- In a hollow robot joint, a thin steel tube keeps the wiring off the turning motor shaft. The tube is fixed at its far end only. This part steadies its free end and keeps wires off its cut edge.
- Datum: the encoder's rear face, on which a steel plate with a 29 mm hole is screwed.
- Tube: 28 mm outside, 26.4 inside, ends 1.5 mm inside the datum. It swings ±180° against the encoder, at up to 130°/s, with no grease.
- Encoder: 46 mm bore, with a recess 49.4 mm wide and 1.5 mm deep at the datum.
- The shaft's end turns at 3500 rpm, 3.5 mm inside the datum, and mustn't be touched.
- Load: only what the wires press sideways.
- Two per robot, 1200 a year.

The tube turns slowly in this part and nobody can grease it, so it is turned from acetal, which runs dry on steel.

It is a ring 3 mm long overall, which leaves 0.5 mm to the spinning shaft end. Its body, 45.9 mm across, centres in the encoder's 46 mm bore. A flange, 48.9 mm across and 1.5 mm thick, drops into the recess, and the steel plate shuts it in. It needs no screw or glue, and comes out when the plate is taken off.

The tube enters a 28.2 mm bore with 0.1 mm of play all round. Behind it a lip 1 mm thick narrows to 26.4 mm, flush with the tube's inside, so the wires never meet the steel edge. The tube stops 0.5 mm short of the lip. The lip's mouth is chamfered by 0.5 mm where the wires leave.

The part in CadQuery (millimetres):

```python
"""Tube bush 32. The datum, the encoder's rear face, lies at z = 135, and the wires leave toward +z."""

import cadquery as cq

PLAY = 0.025
LEAD_IN = 0.5
BUSH_FLANGE = 1.5
BUSH = 3

journal_r = 20
tube_r, tube_w = 14, 0.8
z_rear = 135


def tube_bush_profile():
    """It centres the guide tube's free end in the encoder's bore, and covers its edge. Its flange is shut in between the encoder's recess and the steel plate."""
    outer, lip, front, floor = journal_r + 3 - 2 * PLAY, tube_r - tube_w, z_rear - BUSH, z_rear - 1
    flange = [(outer, z_rear - BUSH_FLANGE), (outer + BUSH_FLANGE, z_rear - BUSH_FLANGE), (outer + BUSH_FLANGE, z_rear)]
    return [(outer, front), *flange, (lip, z_rear), (lip, floor), (tube_r + 4 * PLAY, floor), (tube_r + 4 * PLAY, front)]


result = (
    cq.Workplane("XZ")
    .polyline(tube_bush_profile())
    .close()
    .revolve(360, (0, 0, 0), (0, 1, 0))
    .faces("<Z").edges().chamfer(0.3)
    .faces(">Z").edges(cq.selectors.RadiusNthSelector(0)).chamfer(LEAD_IN)
    .faces(">Z").edges(cq.selectors.RadiusNthSelector(-1)).chamfer(0.3)
)
```
